We need a threaded oil connection for the side of a hydraulic steering cylinder. There are four on each cylinder, so 16,000 a year.

It sits on a structural steel tube of 72 mm outside diameter, over a 6 mm radial oil hole, and becomes a permanent, oil-tight part of the tube. Hose fittings are M18 x 1.5 to ISO 9974-1 and seal on a flat face square to the hole. For transport a plug with a 10 mm long thread goes in, on a washer of 24 mm outside diameter.

Working pressure is 150 bar, proof 225. The closest other connection has its centre 35 mm away and is up to 33 mm across. The sealing face may stand up to 25 mm above the tube. The truck runs in mud and road salt.

It has to weld to structural steel, so it is S355 too, turned from round bar and tapped. A saddle of 36 mm radius is cut across the foot so that it sits on the tube without a gap and can be welded all round.

At 29 mm diameter there is 5.5 mm of wall round the M18 thread, and the top face is wider than the 24 mm washer. Beside a connection 33 mm across and 35 mm away, at least 4 mm is left between the two.

The face stands 12.5 mm above the tube's crown, so the 10 mm plug ends before it reaches the tube. At proof pressure the oil pushes on the fitting with 22.5 x 254 = 5.7 kN, a light load for this thread. The top edge has a 0.5 mm chamfer. Boss and tube are painted together after welding.

The model, in OpenSCAD:

```openscad
// Port boss.

$fn = 96;

BARREL_D = 72;
PORT_THREAD = 18;
BOSS_D = 29;
BOSS_H = 12.5;
CHAMFER = 0.5;

eps = 0.01;

// the barrel, under a boss
module saddle() {
    translate([0, 0, -BARREL_D / 2])
        rotate([0, 90, 0])
            cylinder(h = 2 * BOSS_D, d = BARREL_D, center = true, $fn = 360);
}

module boss() {
    difference() {
        rotate_extrude()
            polygon([
                [0, -BOSS_H],
                [BOSS_D / 2, -BOSS_H],
                [BOSS_D / 2, BOSS_H - CHAMFER],
                [BOSS_D / 2 - CHAMFER, BOSS_H],
                [0, BOSS_H]
            ]);
        cylinder(h = 2 * (BOSS_H + eps), d = PORT_THREAD, center = true);
        saddle();
    }
}

boss();
```
